Two of these turn a grapple's right shell when a link pulls on them, each taking up to 445 kN. From the 65 hinge pin, with the shell open, the 75 link pin lies 109 away at 54° below the outward horizontal, and the shell's 140 tube is centred at (158, 95), touching the inside of the shell's back; a rib carries the load on from the lever to the blade. Across the shell there is room from the link's bush at 60.5 to a cylinder eye at 105 from the middle. A seal lip 118 across rubs round the link pin, and an M12 screw 68 from that pin, at 45° above the outward horizontal, holds its lock plate.

The pull must get from the link pin into the tube without overloading one weld. So the lever wraps about 290° round the tube, out to a radius of 95, leaving free the part where the back touches. It has to be slid on from the tube's end. The seat is 0.5 larger in radius, so that it goes on.

It is 40 thick, which leaves play on both sides. The link eye has a radius of 60, just enough face for the 118 lip. Its net section carries 445,000/(45 × 40) = 247 MPa on average and at least twice that at the bore's edge, hence wear plate, flame cut and preheated. The screw hole's edge lies 3 outside the lip, so the seal runs on unbroken steel.

A radius of 60 eases the corner between eye and tube. Two holes of 6.6 hold the plate in the jigs. The pin bores are finished in line after welding.

The part in build123d (millimetres):

```python
"""Short lever."""

import math
from build123d import *

OPENING = 1800
HINGE_X, HINGE_Z = 340, 675
LEAD_IN = 1
WELD_GAP = 0.5  # the seat's radius is so much larger than that of the tube that is welded into it, which lies against one side
FIXTURE_HOLE = 6.6  # holds the lever for milling and in the welding jig
HUB = Vector(0, 0)
NOSE, NOSE_R = Vector(158, 95), 84
CROWN_R, FLANK_R, RUN_OUT = 386, 700, 10
RIB_GAP = 0.1  # fit-up room between the ribs and the rolled back
TUBE_D = 140
BACK_T = 8
BLADE_TILT = 14
BLADE_LAND = 6
CARRIER_TO = 225
EAR_T = 40
HUB_R = 62
EAR_SADDLE = (140, 288)
TOE_UPPER = 12
WRAP_R = 95  # the levers reach round the tube as far as the back
PIN_D = 65
LINK_PIN_D = 75
FLAG_TAIL = 68
LOWER_FLAG = 45
SHORT_LEVER = 109
SHORT_ANGLE = -54
LINK_EYE_R = 60
SHORT_KNEE = Vector(128, -40)
KNEE_R = 60
SHORT_FIXTURE = ((40, 62), (115, 0))


def polar(radius, angle):
    return Vector(radius, 0).rotate(Axis.Z, angle)


def heading(way):
    return math.degrees(math.atan2(way.Y, way.X))


def meet(a, ra, b, rb):
    """Where two circles cross, left of the line from a to b."""
    d = (b - a).length
    return a + polar(ra, heading(b - a) + math.degrees(math.acos((ra * ra + d * d - rb * rb) / (2 * ra * d))))


def tangent(a, ra, b, rb):
    """The ends of the line that touches two circles, right of the line from a to b."""
    angle = heading(b - a) - math.degrees(math.acos((ra - rb) / (b - a).length))
    return a + polar(ra, angle), b + polar(rb, angle)


def tan(angle):
    return math.tan(math.radians(angle))


def on_blade(up, out):
    """A place on the shell, measured from the cutting edge."""
    return TIP + polar(up, 90 - BLADE_TILT) + polar(out, -BLADE_TILT)


TIP = Vector(OPENING / 2 - HINGE_X, -HINGE_Z - polar(BLADE_LAND, -BLADE_TILT).Y)
TUBE_R = TUBE_D / 2
BACK_INSET = NOSE_R - TUBE_R - BACK_T
FLANK = on_blade(CARRIER_TO, BACK_INSET - FLANK_R)
CROWN = meet(NOSE, CROWN_R - NOSE_R, FLANK, math.hypot(FLANK_R - CROWN_R, RUN_OUT))
RIB_CROWN_R, RIB_FLANK_R = (r - BACK_INSET - BACK_T - RIB_GAP for r in (CROWN_R, FLANK_R))
LOWER_EYE = polar(SHORT_LEVER, SHORT_ANGLE)


def drawn(*stations):
    """A closed outline. A station is a point, or (point, radius) for an arc that ends there: a positive radius turns clockwise."""
    with BuildSketch() as sketch:
        with BuildLine():
            at = stations[-1] if isinstance(stations[-1], Vector) else stations[-1][0]
            for station in stations:
                to, radius = (station, 0) if isinstance(station, Vector) else station
                RadiusArc(at, to, radius) if radius else Line(at, to)
                at = to
        make_face()
    return sketch.sketch


def turned(*points):
    """The half section of a round piece, from (diameter, z) points."""
    with BuildSketch(Plane.XZ) as sketch:
        Polygon(*[(d / 2, z) for d, z in points], align=None)
    return sketch.sketch


def bent_line(line, radii, thickness, under=0):
    """The stations of one face of a bent strip, which lies right of the line; under: how far that face is from the line."""
    ways = [heading(b - a) for a, b in zip(line, line[1:])]
    out = [line[0] + polar(under, ways[0] - 90)]
    for corner, before, after, inside in zip(line[1:], ways, ways[1:], radii):
        turn = (after - before + 180) % 360 - 180
        radius = inside if turn > 0 else -inside - thickness
        start = corner - polar(radius * tan(turn / 2), before)
        centre = start + polar(radius, before + 90)
        out += [centre + polar(radius + under, before - 90), (centre + polar(radius + under, after - 90), -radius - under)]
    return [*out, line[-1] + polar(under, ways[-1] - 90)]


def bored(d, thickness):
    """The room of a bore through a plate, with a lead-in at the top."""
    with BuildPart() as room:
        revolve(turned((0, 0), (d, 0), (d, thickness - LEAD_IN), (d + 2 * LEAD_IN, thickness), (0, thickness)), Axis.Z)
    return room.part


def wrap(start):
    """The stations of a lever from its lower flank, round the shell tube up to the back, and inside again to its upper toe."""
    centre, seat_r = NOSE + polar(WELD_GAP, heading(NOSE)), TUBE_R + WELD_GAP
    corner, heel = (meet(NOSE, r, CROWN, RIB_CROWN_R) for r in (WRAP_R, TUBE_R + TOE_UPPER))
    seat = [centre + polar(seat_r, angle) for angle in (heading(heel - NOSE), EAR_SADDLE[1], start)]
    return [(corner, -WRAP_R), (heel, -RIB_CROWN_R), seat[0], (seat[1], seat_r), (seat[2], seat_r), NOSE + polar(TUBE_R + TOE_UPPER, start)]


seat = wrap(EAR_SADDLE[0])
hub_end, eye_start = tangent(HUB, HUB_R, LOWER_EYE, LINK_EYE_R)
eye_end, wrap_start = tangent(LOWER_EYE, LINK_EYE_R, SHORT_KNEE, 0)[0], tangent(SHORT_KNEE, 0, NOSE, WRAP_R)[1]
knee = bent_line([eye_end, SHORT_KNEE, wrap_start], [KNEE_R], 0)[1:]
outline = drawn(*seat, tangent(seat[-1], 0, HUB, HUB_R)[1], (hub_end, -HUB_R), eye_start, (eye_end, -LINK_EYE_R), *knee)
with BuildPart() as lever:
    extrude(outline, EAR_T, dir=(0, 0, 1))
    for at, d in ((HUB, PIN_D), (LOWER_EYE, LINK_PIN_D)):
        with Locations(at):
            add(bored(d, EAR_T), mode=Mode.SUBTRACT)
    with Locations(*SHORT_FIXTURE):
        Hole(FIXTURE_HOLE / 2)
    with Locations(LOWER_EYE + polar(FLAG_TAIL, LOWER_FLAG)):
        Hole(12 / 2)  # M12, for the screw of the link pin's lock plate

result = lever.part
```
